A servo reads its output angle from a magnet in the end of the steel output shaft. We need the piece that holds that magnet.

Take the shaft's end face as datum. The shaft has a bore of 8.4 mm, 3.2 mm deep, with a 0.5 mm radius at the bottom corner. The magnet is a disc 6 mm across and 2.5 mm thick, magnetised across its diameter. The sensor's board lies 2.9 mm beyond the datum, and the magnet's outer face should be 2.4 mm from it. Steel close to the magnet shorts its field, and the sensor needs 30 to 90 mT.

The shaft turns at 60 rpm at most, so the load is negligible. Temperature is -20 to 70 °C, with grease nearby. Quantity: 1,500 a year.

The piece must be non-magnetic and must keep the magnet central, so it is a small cup turned from C360 brass. Seat and outside are cut in one chucking, which keeps them concentric.

The magnet's face has to stand 0.5 mm proud of the shaft. With a 3.2 mm bore and a 2.5 mm magnet, that leaves a floor of 1.2 mm, and this floor also holds the magnet off the steel behind it. Around the side, the wall is 1.15 mm thick.

The outside is 8.35 mm and the seat 6.05 mm, so both joints have 0.05 mm on the diameter for adhesive. With so little load, no press fit is needed, and a brittle magnet is better not pressed. A 0.5 mm chamfer at the closed end clears the radius in the bore, so the cup sits on its floor. A 0.3 mm lead-in guides the magnet.

CAD program (FreeCAD, mm):

```python
"""Magnet sleeve. Holds the magnet away from the shaft's steel, which would short its poles, and proud of the shaft's end.

z = 0 is the closed end, on the floor of the shaft's bore; +Z points to the sensor, and the shaft's end face lies at z = 3.2.
"""

import FreeCAD as App
import Part
from FreeCAD import Vector

LEAD_IN = 0.3
BOND = 0.05
MAGNET_D = 6
MAGNET_T = 2.5
SLEEVE_D = 8.4
SLEEVE_FLOOR = 1.2
SLEEVE_FILLET = 0.5


def seat(d, deep, mouth=LEAD_IN):
    """Cutter for a bore with a lead-in that runs down from z = 0."""
    bore = Part.makeCylinder(d / 2, deep, Vector(0, 0, -deep))
    lead_in = Part.makeCone(d / 2, d / 2 + mouth, mouth, Vector(0, 0, -mouth))
    return bore.fuse(lead_in).removeSplitter()


sleeve = Part.makeCylinder((SLEEVE_D - BOND) / 2, SLEEVE_FLOOR + MAGNET_T)
sleeve = sleeve.makeChamfer(SLEEVE_FILLET, [e for e in sleeve.Edges if abs(e.CenterOfMass.z) < 1e-4])
sleeve = sleeve.cut(seat(MAGNET_D + BOND, MAGNET_T).translated(Vector(0, 0, SLEEVE_FLOOR + MAGNET_T)))

result = sleeve.removeSplitter()
Part.show(result)
```
